A satellite turns itself by speeding up and slowing down four small flywheel units. Each unit must stand with its axis 35.3 degrees above the floor. I need the piece between unit and floor, four a year.

**Unit:** 110 mm across, about 1.2 kg, with a flat mounting face. Four M4 screws come through it and stand out 9 mm, on a 102 mm circle at 45° to the plane in which it leans, two on each side.

**Floor:** set the datum below the centre of the mounting face, with x toward the side that the axis points to. Four M4 screws rise 10 mm out of the floor at x = -30 and 12, y = ±16.

**Room:** two of these stand back to back, so nothing may pass x = -42. The unit mustn't touch the floor.

**Load:** 11 g downward and 6 g sideways. Keep it stiff, because the unit's direction matters.

A mass of 1.2 kg at 11 g is only 130 N, so stiffness and a true angle matter more than strength. A block milled from 6061 gives both in one piece; a folded bracket would flex more, and a bolted one would have joints that can shift.

The sloped seat's centre is 56 mm up. The unit's lower rim then hangs 55 x cos 35.3° = 45 mm below it and clears the floor by 11 mm. The block is 69 x 86 mm at the foot and 92 mm high. Its back is at x = -40, inside the limit.

The unit's screws lie 36 mm each side of the middle. Metal is needed there and not between them, so a 60 mm slot leaves two cheeks, 13 mm thick, on a 10 mm foot, with 8.5 mm radii at the roots. The seat threads are 10.5 mm deep. The foot is tapped right through, so the floor screws use its full thickness.

The sloped seat is milled on an angle plate.

CAD program (FreeCAD, mm):

```python
"""Wheel bracket."""

import math
import FreeCAD as App
import Part
from FreeCAD import Vector

WHEEL_RISE = math.degrees(math.asin(1 / math.sqrt(3)))  # puts the four axes on a tetrahedron
WHEEL_BOLT_R = 51
SEAT_Z, SEAT_BACK, SEAT_TOE, SEAT_H, SEAT_W, SEAT_CHEEK, SEAT_FOOT, SEAT_FILLET = 56, 40, 29, 92, 86, 13, 10, 8.5
SEAT_FIX = [(x, y) for x in (-30, 12) for y in (-16, 16)]
Z = Vector(0, 0, 1)
PITCH = {2.5: 0.45, 3: 0.5, 4: 0.7, 5: 0.8, 6: 1, 10: 1}


def circle_of(radius, count, start=0):
    return [(radius * math.cos(a), radius * math.sin(a)) for a in (math.radians(start + 360 * k / count) for k in range(count))]


def level(points, z):
    return [Vector(x, y, z) for x, y in points]


def tapped(points, along, m, depth, drill=None):
    """Threads through a wall of that depth, or blind in a hole that is drilled deeper."""
    tools = []
    for p in points:
        tool = Part.makeCylinder(m / 2, depth, p, along)
        if drill:
            tool = tool.fuse(Part.makeCylinder((m - PITCH[m]) / 2, drill, p, along))
        tools.append(tool)
    return tools


WHEEL_BOLTS = circle_of(WHEEL_BOLT_R, 4, 45)
# the unit's mounting face: z along its axis, x uphill
SEAT = App.Placement(Vector(0, 0, SEAT_Z), App.Rotation(Vector(0, 1, 0), 90 - WHEEL_RISE) * App.Rotation(Z, 180))
SEAT_SLOPE = math.tan(math.radians(WHEEL_RISE))
SEAT_PROFILE = [(-SEAT_BACK, 0), (SEAT_TOE, 0), (SEAT_TOE, SEAT_Z - SEAT_TOE / SEAT_SLOPE), ((SEAT_Z - SEAT_H) * SEAT_SLOPE, SEAT_H), (-SEAT_BACK, SEAT_H)]
SEAT_BORES = tapped([SEAT.multVec(p) for p in level(WHEEL_BOLTS, 0)], SEAT.Rotation.multVec(Vector(0, 0, -1)), 4, 10.5, drill=13)
SEAT_FOOT_BORES = tapped(level(SEAT_FIX, 0), Z, 4, SEAT_FOOT)
SEAT_GAP = SEAT_W / 2 - SEAT_CHEEK

outline = [Vector(x, -SEAT_W / 2, z) for x, z in SEAT_PROFILE]
bracket = Part.Face(Part.makePolygon(outline + outline[:1])).extrude(Vector(0, SEAT_W, 0))

slot = Part.makeBox(2 * (SEAT_BACK + 1), 2 * SEAT_GAP, SEAT_H + 1 - SEAT_FOOT, Vector(-SEAT_BACK - 1, -SEAT_GAP, SEAT_FOOT))
# the two long edges at the bottom of the slot
corners = [e for e in slot.Edges if abs(e.CenterOfMass.z - SEAT_FOOT) < 0.01 and abs(e.CenterOfMass.x) < 0.01]
bracket = bracket.cut(slot.makeFillet(SEAT_FILLET, corners))

result = bracket.cut(SEAT_BORES + SEAT_FOOT_BORES)
Part.show(result)
```
